We need a guard for the sound-absorbing pad that faces a fume extractor's exhaust jet. The pad is foam under a thin fleece, in a shallow tray 146 mm wide and 180 mm high. The guard lies on the tray's rims, over the fleece, and must let sound into the pad while holding it against the jet.

Measure from the middle of the tray's open right edge. The jet leaves a pipe of 73 mm bore, 33 mm in front of the guard, centred 48.5 mm to the left and 1 mm up. It carries 0.117 m³/s of clean air at up to 28 m/s.

A socket's cable passes through a notch in the tray's right edge, 28 mm high, 30.5 mm deep and centred 45 mm up. Leave the same passage. The foam's edge is set back 5 mm from that notch, and the jet must not get at it. Quantity: 600 a year.

The jet pushes with only 1.2 x 0.117 x 28 = 3.9 N, so the guard's task is to keep moving air from fraying the pad. A flat sheet of 1.2 mm DC01 does that. It is laser cut to the tray's outline, 146 x 180 mm, then welded to the rims and powder coated with the tray.

Holes of 8 mm at 11 mm pitch leave 3 mm webs and open 50.3 / 121 = 42% of the perforated field to sound. The field stops at least 8.5 mm from the outer edges, which leaves a plain border over the rims.

The notch repeats the tray's, with its inner corners rounded to 13 mm. Round it, every hole centred within 9 mm is left out. That is the foam's 5 mm set-back plus a hole's 4 mm radius, so no hole uncovers the foam's cut edge.

CAD program (build123d, mm):

```python
"""Lining grille."""

from build123d import *

WALL = 2  # thickness of the cabinet's side walls
WIDTH = 360
SIDE = WIDTH / 2
INSIDE = SIDE - WALL
CASE_T = 1.2
FRAME_Z = 141
REMOTE_AT = (160, 186)
TRAY = (146, 180)
TRAY_GAP = 1.5
TRAY_Y = INSIDE - TRAY_GAP
SOCKET_NOTCH, SOCKET_NOTCH_AT, FOAM_SET_BACK = 28, (REMOTE_AT[0] - TRAY_Y, REMOTE_AT[1] - FRAME_Z), 5
PERFORATION_D, PERFORATION_PITCH, PERFORATIONS = 8, 11, (12, 15)


def span(u0, u1, v0, v1, mode=Mode.ADD):
    """A rectangle in the open sketch, by its edges."""
    with Locations(((u0 + u1) / 2, (v0 + v1) / 2)):
        Rectangle(abs(u1 - u0), abs(v1 - v0), mode=mode)


def circles(points, d, mode=Mode.ADD):
    """A pattern of circles in the open sketch."""
    with Locations(*points):
        Circle(d / 2, mode=mode)


def socket_notch(set_back=0):
    """Room for the remote socket's tails, open toward the right wall."""
    (u, v), half = SOCKET_NOTCH_AT, SOCKET_NOTCH / 2 + set_back
    with BuildSketch() as notch:
        span(u - half, TRAY_GAP, v - half, v + half)
        fillet(notch.vertices().group_by(Axis.X)[0], half - 1)
    return notch.sketch


def tray_layer(t, inset=0, proud=0, set_back=0):
    """A flat piece on or in the tray, whose open end lies on x = 0."""
    length, height = TRAY
    with BuildPart() as layer:
        with BuildSketch() as outline:
            span(inset - length, proud, inset - height / 2, height / 2 - inset)
            add(socket_notch(set_back), mode=Mode.SUBTRACT)
            corners = outline.vertices().group_by(Axis.X)
            fillet(corners[0] + corners[-1], 1)
        extrude(amount=t)
    return layer.part


with BuildPart() as grille:
    add(tray_layer(CASE_T))
    with BuildSketch():
        plain = socket_notch(FOAM_SET_BACK + PERFORATION_D / 2).face()  # no hole lays the foam's edge bare
        grid = [place.position - (TRAY[0] / 2, 0) for place in GridLocations(PERFORATION_PITCH, PERFORATION_PITCH, *PERFORATIONS)]
        circles([at for at in grid if not plain.is_inside(at)], PERFORATION_D)
    extrude(amount=CASE_T, mode=Mode.SUBTRACT)

result = grille.part
```
